Four of these carry a bench instrument of up to 10 kg, 8 mm above the table, and must keep it from sliding on a 10° slope or when its touchscreen is tapped; that makes 3200 a year, used indoors and wiped with 70% ethanol. Each sits under a 1 mm steel flange and a 4 mm base with an M4 thread, has a 4.5 mm hole to locate in, 11 mm from the thread along the machine, and has 11 mm from the thread to the housing's outer face. When someone leans on the open drawer with about 25 N, an estimate, the rear feet start to lift and each front foot carries (98 + 25) / 2 = 62 N.

Grip decides the material: on a 10° slope the foot needs a friction coefficient of at least tan 10° = 0.18, and a soft TPE on a dry bench gives more. It is moulded, which suits 3200 a year and makes peg, bore and pockets in one shot.

It stands on 20 x 32 mm, about 570 mm² without the bore, so 62 N presses with only 0.11 MPa. Toward the top it widens to 21.5 x 39 mm, which stays within the 11 mm to the housing's side.

One screw holds it, and a 4 mm peg, 3 mm high, enters the second hole and stops it from turning. The screw's head bears on a 3 mm floor deep in the bore. An M4 button head, 2.2 mm high, then stays 2.8 mm above the table and can't scratch it.

Three pockets, 4.5 mm deep, open at the top, where the flange covers them. They take out the thick lumps that would cool slowly and sink.

The model, in CadQuery:

```python
"""Foot."""

import cadquery as cq

FLOOR = 8
FOOT_W = 20
FOOT_L = 32
FOOT_RAKE = 6
FOOT_PEG = 11
CLEAR = {3: 3.4, 4: 4.5, 5: 5.5, 6: 6.6}


def pair(pitch, at=(0, 0)):
    return [(at[0] + i * pitch / 2, at[1]) for i in (-1, 1)]


def rounded_rect(width, height, radius):
    return cq.Sketch().rect(width, height).vertices().fillet(radius).reset()


def foot_pockets():
    top = cq.Workplane("XY", origin=(0, 0, FLOOR))
    heel = (
        top.pushPoints([(0, -11.5)])
        .placeSketch(rounded_rect(14, 8, 1.5))
        .extrude(-4.5, taper=2)
    )
    sides = (
        top.pushPoints(pair(11, (0, FOOT_PEG - 1)))
        .placeSketch(rounded_rect(3.5, 7, 1.2))
        .extrude(-4.5, taper=2)
    )
    return heel, sides


foot = (
    cq.Workplane("XY")
    .placeSketch(
        rounded_rect(FOOT_W, FOOT_L, 1.5),
        rounded_rect(FOOT_W + 1.5, FOOT_L + FOOT_RAKE + 1, 1.5).moved(
            cq.Location(cq.Vector(0, -FOOT_RAKE / 2 + 0.5, FLOOR))
        ),
    )
    .loft()
)

# peg, screw seat and bore
foot = foot.union(
    cq.Workplane("XY", origin=(0, FOOT_PEG, FLOOR)).circle(2).extrude(3)
)
foot = foot.cut(cq.Workplane("XY").circle(CLEAR[4] / 2).extrude(FLOOR))
foot = foot.cut(cq.Workplane(obj=cq.Solid.makeCone(4.8, 4.6, FLOOR - 3)))

for pocket in foot_pockets():
    foot = foot.cut(pocket)

result = foot
```
